- Takes torque from a low pinion and passes it to another, higher up on its own axis: 0.24 N m at stall, up to 1,780 rpm.
- Datum: z = 0 at the gear deck, on this part's axis.
- Below: a fixed boss, 6 mm across, stands on the axis up to z 4.0.
- Driver: 15 teeth, module 0.3, shift +0.5, 9.15 mm away, from z 0 to 1.8; ratio 46:15.
- Driven pinion on the axis: 10 teeth, module 0.3, shift +0.5. Its teeth are turned down to 3.38 mm from z 4.25 to a shoulder at z 6.65, with a small radius there.
- Above: another gear's underside at z 7.0. Its 7.12 mm pinion, 9.15 mm away, reaches down to z 2.05.
- Centres may close by about 0.04 mm.
- Greased; 1,500 needed yearly.

The teeth have to be at the bottom and the drive at the top, with a fixed boss between, so the wheel becomes a bell. Its 6.8 mm hollow clears the boss by 0.4 mm all round, and the 8.4 mm outside leaves a 0.8 mm wall.

It is turned from 16MnCr5, broached, hobbed and case-hardened. The toothed rim is 1.4 mm wide, for 0.24 / 0.0069 = 35 N, and ends 0.3 mm below the neighbouring pinion. Its tips are taken down to 14.05 mm so that they miss the driver's root fillets when the centres close.

A 2.2 mm web at the top has a hole in the form of the pinion's own teeth, with 0.02 mm of play, so no key is needed. The countersink reaches 0.15 mm past the grooves and clears the radius at the shoulder. The wheel then seats flat, 0.35 mm below the gear above, and retaining compound in the spline keeps it there.

CAD program (CadQuery, mm):

```python
"""Second wheel. A bell over the arbor's boss, which lifts its pinion to the top level.

z = 0 is the wheel's underside, 0.35 mm above the gear deck.
"""

import math
import cadquery as cq


class Gear:
    def __init__(self, module, teeth, shift, thinning, topping=0):
        self.module = module
        self.teeth = teeth
        self.shift = shift
        self.thinning = thinning
        self.topping = topping


class Hub:
    def __init__(self, spline, pilot):
        self.spline = spline
        self.pilot = pilot


LEAD_IN = 0.3
Z_RECESS = 24
PRESSURE_ANGLE, FEW_TEETH, TIP_CUT = 20, 12, 0.05  # a small pinion's tips are shortened for each tooth that it lacks, in modules
STAGES = [(Gear(module, small, shift, thinning), Gear(module, large, -shift, round(backlash - thinning, 3), topping))
          for module, small, large, shift, thinning, backlash, topping in [
              (0.3, 8, 44, 0.6, 0.02, 0.1, 0), (0.3, 15, 46, 0.5, 0.02, 0.05, 0.025),
              (0.3, 10, 51, 0.5, 0.025, 0.05, 0.025), (0.4, 15, 42, 0.4, 0.02, 0.04, 0.015)]]
(MOTOR_PINION, WHEEL_1), (PINION_1, WHEEL_2), (PINION_2, WHEEL_3), (PINION_3, OUTPUT_WHEEL) = STAGES
GEAR_GAP = 0.35
BUSH_PROUD = 0.3
SHIM = 0.2
WHEEL_1_WIDTH = 1.2
WHEEL_2_WIDTH = 1.4
OUTPUT_WIDTH = 4.5
Z_GEAR_1 = Z_RECESS + BUSH_PROUD
Z_WHEEL_2 = Z_GEAR_1 + WHEEL_1_WIDTH + GEAR_GAP
Z_SHIM = Z_WHEEL_2 + WHEEL_2_WIDTH + 0.1
Z_GEAR_3 = Z_SHIM + SHIM
Z_OUTPUT_WHEEL = Z_GEAR_3 + 0.1
Z_WHEEL_3 = Z_OUTPUT_WHEEL + OUTPUT_WIDTH + GEAR_GAP
Z_BELL_TOP = Z_WHEEL_3 - GEAR_GAP
BELL_D, BELL_HOLLOW, BELL_WEB = 8.4, 6.8, 2.2
HUB_2 = Hub(3.4, 2.9)
SPLINE_PLAY = 0.02
SPLINE_MOUTH = 0.15  # the wheel's countersink reaches past its grooves, to clear the turned radius at the shoulder
BELL_HEIGHT = Z_BELL_TOP - Z_WHEEL_2


def tip_d(gear):
    return gear.module * (gear.teeth + 2 + 2 * gear.shift - 2 * TIP_CUT * max(0, FEW_TEETH - gear.teeth)) - 2 * gear.topping


def root_d(gear):
    return gear.module * (gear.teeth - 2.5 + 2 * gear.shift)


def half_tooth(gear, radius):
    """Half the angle of an involute tooth at a radius."""
    alpha, pitch_r = math.radians(PRESSURE_ANGLE), gear.module * gear.teeth / 2
    thickness = gear.module * (math.pi / 2 + 2 * gear.shift * math.tan(alpha)) - gear.thinning
    involute = lambda a: math.tan(a) - a
    return thickness / (2 * pitch_r) + involute(alpha) - involute(math.acos(min(1, pitch_r * math.cos(alpha) / radius)))


def teeth_outline(gear, outer=None, inner=None):
    """A spur gear's section with a tooth on +X and rounded roots; outer and inner cut it to a spline."""
    tip, root = (outer or tip_d(gear)) / 2, (inner or root_d(gear)) / 2
    base = gear.module * gear.teeth / 2 * math.cos(math.radians(PRESSURE_ANGLE))
    foot = root if inner else max(base, root + 0.55 * gear.module)
    flank, pitch = foot + 0.4 * (tip - foot), 2 * math.pi / gear.teeth
    polar = lambda r, a: (r * math.cos(a), r * math.sin(a))
    half = lambda r: half_tooth(gear, r)
    outline = cq.Workplane("XY").moveTo(*polar(foot, -half(foot)))
    for middle in (k * pitch for k in range(gear.teeth)):
        outline = (
            outline
            .threePointArc(polar(flank, middle - half(flank)), polar(tip, middle - half(tip)))
            .threePointArc(polar(tip, middle), polar(tip, middle + half(tip)))
            .threePointArc(polar(flank, middle + half(flank)), polar(foot, middle + half(foot)))
            .threePointArc(polar(root, middle + pitch / 2), polar(foot, middle + pitch - half(foot)))
        )
    return outline.close()


def spline_hole(pinion, hub):
    groove = Gear(pinion.module, pinion.teeth, pinion.shift, pinion.thinning - SPLINE_PLAY)
    return teeth_outline(groove, hub.spline, hub.pilot)


def spline_mouth(hub, z):
    """The countersink that leads a pinion into its wheel."""
    radius = hub.spline / 2 + SPLINE_MOUTH
    return (
        cq.Workplane("XZ")
        .polyline([(0, z), (radius, z), (0, z - radius)])
        .close()
        .revolve(360, (0, 0), (0, 1))
    )


bell = (
    cq.Workplane("XY")
    .circle(BELL_D / 2)
    .extrude(BELL_HEIGHT)
    .faces(">Z")
    .edges()
    .chamfer(LEAD_IN)
)
hollow = cq.Workplane("XY").circle(BELL_HOLLOW / 2).extrude(BELL_HEIGHT - BELL_WEB)

result = (
    teeth_outline(WHEEL_2)
    .extrude(WHEEL_2_WIDTH)
    .union(bell)
    .cut(hollow)
    .cut(spline_hole(PINION_2, HUB_2).extrude(BELL_HEIGHT))
    .cut(spline_mouth(HUB_2, BELL_HEIGHT))
)
```
